Two of these carry current between an AAA cell and the leads of a toy, one at each end of a plastic bay. Sizes in mm, heights from the bay's floor.
- Bay: 11 wide. The plate drops from above into a slot 0.6 thick, behind two keepers 0.9 thick and 5.5 high, which reach 2.6 in from each side.
- Floor: 1.1 thick, with an opening 2.8 by 1 in the middle; the lead is soldered below it.
- Cell: axis 5.15 up, 10.3 across; its plus pip is 3.7 across and at least 0.8 high. A cell put in backwards must not make contact at the plus end.
- Minus end: a coil spring, 2.7 inside, is soldered on at the cell's axis.
- Current: 0.3 A, 1 A at the start.
- It must stay put when the cell is pulled out.
- 60,000 a year.

Mild steel strip, 0.3 mm thick, is stamped in a progressive die and then nickel-plated for contact and soldering. One shape serves both ends.

A dimple 0.8 mm high stands on the cell's axis. Its top lies 0.4 mm behind the keepers' front, so the shortest pip reaches it, while the flat end of a reversed cell stops against the keepers. At the minus end the dimple's 2.6 mm base centres the spring.

The plate is 9.6 mm wide and 10.2 mm high. Two barbs, 1 mm wide, are cut free at their upper ends and raised by 16 degrees. They slide down behind the keepers and bite if the plate is pulled up.

A tag 2.2 mm wide and 5 mm long passes through the floor and leaves 3.9 mm below it. Its 1 mm hole takes the lead.

The model, in build123d:

```python
"""Contact plate. The origin lies in its back face on the cell's axis, 5.15 above the bay's floor; y points up, z toward the cell."""

from build123d import *

CELL_D = 10.3
CONTACT_W, CONTACT_H, CONTACT_T = 9.6, 10.2, 0.3
DIMPLE_D, DIMPLE_H = 1, 0.8  # 0.4 behind the keepers: the shortest pip (0.8) reaches it, a reversed cell doesn't
BARB_X, BARB_Y, BARB_W, BARB_L, BARB_RISE = 3.6, -1.8, 1, 2, 16
TAG_W, TAG_L, TAG_HOLE = 2.2, 5, 1
CONTACT_FOOT = -CELL_D / 2
CONTACT_OUTLINE = [(-CONTACT_W / 2, CONTACT_FOOT), (-TAG_W / 2, CONTACT_FOOT), (-TAG_W / 2, CONTACT_FOOT - TAG_L), (TAG_W / 2, CONTACT_FOOT - TAG_L), (TAG_W / 2, CONTACT_FOOT),
                   (CONTACT_W / 2, CONTACT_FOOT), (CONTACT_W / 2, CONTACT_FOOT + CONTACT_H), (-CONTACT_W / 2, CONTACT_FOOT + CONTACT_H)]
CONTACT_CORNER = 0.3
TAG_HOLE_Y = CONTACT_FOOT - TAG_L + TAG_W / 2
UP = (Align.CENTER, Align.CENTER, Align.MIN)

with BuildPart() as plate:
    with BuildSketch() as blank:
        Polygon(*CONTACT_OUTLINE, align=None)
        fillet(blank.vertices(), CONTACT_CORNER)
        with Locations((0, TAG_HOLE_Y)):
            Circle(TAG_HOLE / 2, mode=Mode.SUBTRACT)
        with Locations((-BARB_X, BARB_Y), (BARB_X, BARB_Y)):
            Rectangle(BARB_W, BARB_L, mode=Mode.SUBTRACT)
    extrude(amount=CONTACT_T)
    with Locations((0, 0, CONTACT_T)):
        Cone(DIMPLE_D / 2 + DIMPLE_H, DIMPLE_D / 2, DIMPLE_H, align=UP)
    Cone(DIMPLE_D / 2 + DIMPLE_H, DIMPLE_D / 2, DIMPLE_H, align=UP, mode=Mode.SUBTRACT)
    with Locations(*[Location((side * BARB_X, BARB_Y - BARB_L / 2, CONTACT_T / 2), (BARB_RISE, 0, 0)) * Pos(0, BARB_L / 2 - 0.05) for side in (-1, 1)]):
        Box(BARB_W, BARB_L + 0.1, CONTACT_T)

result = plate.part
```
